This part sits on the canopy of a toy flying car, gives it a sporty air intake and leads real air down to the control board. Heights are from the floor, y from the toy's centre with the nose at −y.

The canopy is ABS. Its crown rises from z 41.2 at y −5 to 44.2 at y 19 and drops to about 38.5 at y 32; the full surface file comes with this note. It has two vertical holes of 1.68 mm at (±7.8, 22), and a window from y −4.8 to 27, up to 15 mm wide, for the air. The joint is permanent.

Nothing may stand above z 60. The toy lands upside down at times, from 1 m. Our moulds open straight, with no slides. Plan for 100,000 a year.

I use ABS because it bonds well to the ABS canopy, and I injection mould it, with walls of about 0.9 mm round the hood and the ramp.

The underside follows the canopy with a 0.05 mm gap for the glue. Two pegs of about 1.6 mm enter the holes and fix the position. The plate runs from y −5.8 to 32, so it covers the whole window.

A hood rises from the plate to z 49. In front of it a ramp runs back to the lip at y 12, ever deeper below the plate. The mouth behind the lip is about 10 mm wide and 3.9 mm high. It has no floor: air turns down through the window, and a blade of the mould's core can form the mouth from below, which avoids a slide.

The hood meets the plate in a 2.5 mm blend and the outer rim is rounded by 0.7 mm, so the rim is not sharp to the hand.

The part in build123d (millimetres):

```python
"""Scoop."""

import functools
import math
from bisect import bisect
from itertools import accumulate
from build123d import *

SEAM = 17.5  # height of the axles and of the joint between the shells
TRIM_WALL = 0.9
LEAN = 2.5  # draft of the shells at the seam
HULL = [
    (-53, 6, 25.5, 12.5, 0.48, 0.55, 0.6),
    (-47, 10.5, 29.5, 10.6, 0.48, 0.55, 0.69),
    (-41, 15, 31.2, 8.6, 0.48, 0.55, 0.78),
    (-35, 18.6, 32.7, 6.9, 0.52, 0.58, 0.85),
    (-27, 20.5, 34.7, 6.3, 0.58, 0.64, 0.9),
    (-16, 21.4, 38.2, 6.3, 0.58, 0.67, 0.9),
    (-5, 21.5, 41.2, 6.3, 0.56, 0.64, 0.9),
    (8, 21.2, 43.8, 6.3, 0.52, 0.58, 0.9),
    (19, 20.7, 44.2, 6.3, 0.48, 0.52, 0.9),
    (28, 19.8, 41.4, 6.3, 0.45, 0.52, 0.9),
    (35, 18.2, 36.2, 6.8, 0.45, 0.53, 0.86),
    (41, 14.6, 29.8, 8.6, 0.5, 0.55, 0.78),
    (47, 9, 23.5, 11, 0.55, 0.55, 0.69),
]
DECK = 31.5
SCOOP, SCOOP_NOSE = [(7.2, -2.6), (8.7, 6), (9.9, 16), (8.8, 26), (4, 32)], -5.8
SCOOP_GAP = 0.05
PLATE_BASE, HOOD_BASE = 35, 40
PLATE = [(-7, 16, 41.7, 0.5), (-2, 16.3, 43.2, 0.5), (6, 14.4, 45.2, 0.6), (12, 13.1, 46.3, 0.72), (19, 12.3, 46.5, 0.76), (26, 11.5, 44.6, 0.68), (30, 10, 42, 0.58), (33, 8.4, 39.4, 0.5)]
HOOD = [(4, 4.6, 43.6, 0.7), (8, 6.6, 46.6, 0.78), (12, 7.5, 48.1, 0.78), (19, 7.5, 49, 0.76), (25, 6.6, 47.6, 0.7), (29.4, 3.6, 41.4, 0.55)]
PLATE_FLANK, HOOD_FLANK, HOOD_BLEND, PLATE_EDGE = 0.25, 0.7, 2.5, 0.7
INTAKE = [(3.7, -3.4), (6.1, 12)]  # half width and y of the ramp's foot and of the lip
INTAKE_Z, MOUTH_DEPTH = (42.1, 42.8), 2.5
SCOOP_PEGS, PEG_D, PEG_Z = [(-7.8, 22), (7.8, 22)], 1.6, 38.4


def tan(degrees):
    return math.tan(math.radians(degrees))


def level(z):
    return Plane.XY.offset(z)


def taper(w, l, z0, z1, draft, at=(0, 0), corner=0.0):
    """A drafted block of w x l at z0; with a positive draft it narrows toward z1."""
    less = abs(z1 - z0) * tan(draft)
    with BuildPart() as block:
        for z, d in ((z0, 0), (z1, less)):
            with BuildSketch(level(z)), Locations(at):
                RectangleRounded(w - 2 * d, l - 2 * d, corner - d) if corner else Rectangle(w - 2 * d, l - 2 * d)
        loft()
    return block.part


def post(d, z0, z1, draft):
    """A round post of diameter d at z0; with a positive draft it narrows toward z1."""
    return Solid.make_cone(d / 2, d / 2 - abs(z1 - z0) * tan(draft), abs(z1 - z0), Plane((0, 0, z0), z_dir=(0, 0, z1 - z0)))


def even(rows, count):
    """Rows at even steps, on curves that pass through the given ones and never overshoot them."""
    steps = [math.hypot(b[0] - a[0], max(abs(v - u) for u, v in zip(a[1:4], b[1:4]))) for a, b in zip(rows, rows[1:])]
    rates = [[(v - u) / h for u, v in zip(a, b)] for a, b, h in zip(rows, rows[1:], steps)]
    slopes = [rates[0], *([2 * p * q / (p + q) if p * q > 0 else 0 for p, q in zip(a, b)] for a, b in zip(rates, rates[1:])), rates[-1]]
    run, out = [0, *accumulate(steps)], []
    for i in range(count):
        s = run[-1] * i / (count - 1)
        k = min(bisect(run, s), len(steps)) - 1
        t, h = (s - run[k]) / steps[k], steps[k]
        out.append([(1 + 2 * t) * (1 - t) ** 2 * a + t * (1 - t) ** 2 * h * p + t * t * (3 - 2 * t) * b + t * t * (t - 1) * h * q
                    for a, b, p, q in zip(rows[k], rows[k + 1], slopes[k], slopes[k + 1])])
    return [out[0], *([(a + 6 * b + c) / 8 for a, b, c in zip(*three)] for three in zip(out, out[1:], out[2:])), out[-1]]


def arch(x, y0, y1, high, crown, flank, chine=1, past=2, steps=8):
    """Points along an arch from y1 over to y0, whose drafted legs run on past z = 0."""
    y, half, lean = (y0 + y1) / 2, (y1 - y0) / 2, tan(LEAN)
    corners = (half, 0), (half - lean * flank * high, flank * high), (crown * half, high), (0, high)
    quarter = Edge.make_bezier(*[Vector(0, *c) for c in corners], weights=[1, chine, 1, 1])
    side = [Vector(0, half + lean * past, -past)] + [quarter.position_at(k / steps * (0.6 + 0.4 * k / steps)) for k in range(steps + 1)]
    return [Vector(x, y + p.Y, p.Z) for p in side] + [Vector(x, y - p.Y, p.Z) for p in side[-2::-1]]


def vault(rows, count, wall, plane, side=1):
    """A solid lofted along the plane's x through arches, above (side 1) or below it, and set in by wall."""
    net, wires = [arch(*row) for row in even(rows, count)], []
    for i, row in enumerate(net):
        points, last = [], len(row) - 1
        for j, p in enumerate(row):
            along = net[i + 1][j] - net[i - 1][j] if 0 < i < count - 1 else Vector(1, 0, 0)
            q = p + along.cross(row[min(j + 1, last)] - row[max(j - 1, 0)]).normalized() * wall
            points.append(plane.from_local_coords((q.X, q.Y, side * (q.Z if 0 < j < last else p.Z))))
        wires.append(Wire([Edge.make_spline(points, parameters=list(range(last + 1))), Edge.make_line(points[-1], points[0])]))
    return Solid.make_loft(wires)


def half_of(side, top, bottom, crown, flank, below, chine=1):
    return (top - SEAM, crown, flank, chine) if side > 0 else (SEAM - bottom, below, below)


@functools.cache
def hull(side, wall):
    rows = [(y, -w, w, *half_of(side, *rest)) for y, w, *rest in HULL]
    return vault(rows, 22, wall, Plane((0, 0, SEAM), x_dir=(0, 1, 0), z_dir=(0, 0, 1)), side)


def bell(rows, base, flank, wall):
    return vault([(y, -w, w, top - base, crown, flank) for y, w, top, crown in rows], 14, wall, Plane((0, 0, base), x_dir=(0, 1, 0), z_dir=(0, 0, 1)))


def intake(grow, reach):
    """The ramp in front of the hood, grown all round and running reach past the lip."""
    (w0, y0), (w1, y1) = INTAKE
    z0, z1 = INTAKE_Z
    with BuildPart() as ramp:
        for y, w, z in ((y0 - grow, w0, z0), (y1 + reach, w1 + reach * (w1 - w0) / (y1 - y0), z1)):
            with BuildSketch(Plane.XZ.offset(-y)) as section:
                Polygon((-w + 0.9 - grow, z - grow), (w - 0.9 + grow, z - grow), (w + 0.9 + grow, z + 9), (-w - 0.9 - grow, z + 9), align=None)
                fillet(section.vertices().group_by(Axis.Y)[0], 0.6 + grow)
        loft()
    return ramp.part


def scoop_prism(z0, z1, draft):
    """The scoop's plan at z0, drafted toward z1."""
    with BuildPart() as prism:
        for z, less in ((z0, 0), (z1, (z1 - z0) * tan(draft))):
            with BuildSketch(level(z)) as plan:
                left = [(-x, y) for x, y in SCOOP[::-1]]
                with BuildLine():
                    FilletPolyline(*SCOOP, *left, radius=7)
                    ThreePointArc(left[-1], (0, SCOOP_NOSE), SCOOP[0])
                make_face()
                fillet(plan.vertices().group_by(Axis.Y)[0], 1.2)
                if less:
                    offset(amount=-less)
        loft()
    return prism.part


@functools.cache
def scoop_outside():
    with BuildPart() as body:
        add([bell(PLATE, PLATE_BASE, PLATE_FLANK, 0), bell(HOOD, HOOD_BASE, HOOD_FLANK, 0)])
        fillet([e for e in body.edges() if e.bounding_box().min.Z > HOOD_BASE], HOOD_BLEND)
        add(scoop_prism(DECK + 2, DECK + 20, 1), mode=Mode.INTERSECT)
        fillet([e for e in body.edges() if e.bounding_box().min.Z > PLATE_BASE + 1], PLATE_EDGE)
        add(intake(0, 0), mode=Mode.SUBTRACT)
    return body.part


def mouth():
    """The pocket under the hood's lip; it has no floor, and lets the air down to the board."""
    (_, _), (w, y) = INTAKE
    foot, shoulder, crown = PLATE_BASE + 3, INTAKE_Z[1] + 2.8, INTAKE_Z[1] + 3.9
    with BuildPart() as pocket:
        with BuildSketch(Plane.XZ.offset(2 - y)):
            with BuildLine():
                Polyline((1.15 - w, shoulder), (1 - w, foot), (w - 1, foot), (w - 1.15, shoulder))
                ThreePointArc((w - 1.15, shoulder), (0, crown), (1.15 - w, shoulder))
            make_face()
        extrude(amount=MOUTH_DEPTH + 4, dir=(0, 1, 0))
        add(taper(2 * w, MOUTH_DEPTH + 0.3, crown + 0.1, foot - 1, -3, (0, y - 0.15 + MOUTH_DEPTH / 2)), mode=Mode.INTERSECT)
    return pocket.part


@functools.cache
def scoop_room():
    w, back = INTAKE[1][0], INTAKE[1][1] + MOUTH_DEPTH
    with BuildPart() as crown:
        add(bell(HOOD, HOOD_BASE, HOOD_FLANK, TRIM_WALL))
        add(taper(20, 11, HOOD_BASE - 1, HOOD_BASE + 12, 2, (0, back + TRIM_WALL + 5.5)), mode=Mode.INTERSECT)
    with BuildPart() as room:
        add([hull(1, -SCOOP_GAP), crown.part])
        add(intake(TRIM_WALL + 0.05, MOUTH_DEPTH + 1.2), mode=Mode.SUBTRACT)
        add(taper(2 * w - 2.8, 1.4, INTAKE_Z[1] - 1.8, INTAKE_Z[1], -1, (0, back + 0.6)), mode=Mode.SUBTRACT)  # the mouth's back wall
        add(mouth())
        with Locations(*SCOOP_PEGS):
            add(post(PEG_D - 0.05, PEG_Z, PEG_Z + 8, -0.5), mode=Mode.SUBTRACT)
    return room.part


with BuildPart() as scoop:
    add(scoop_outside())
    add(scoop_room(), mode=Mode.SUBTRACT)

result = scoop.part
```
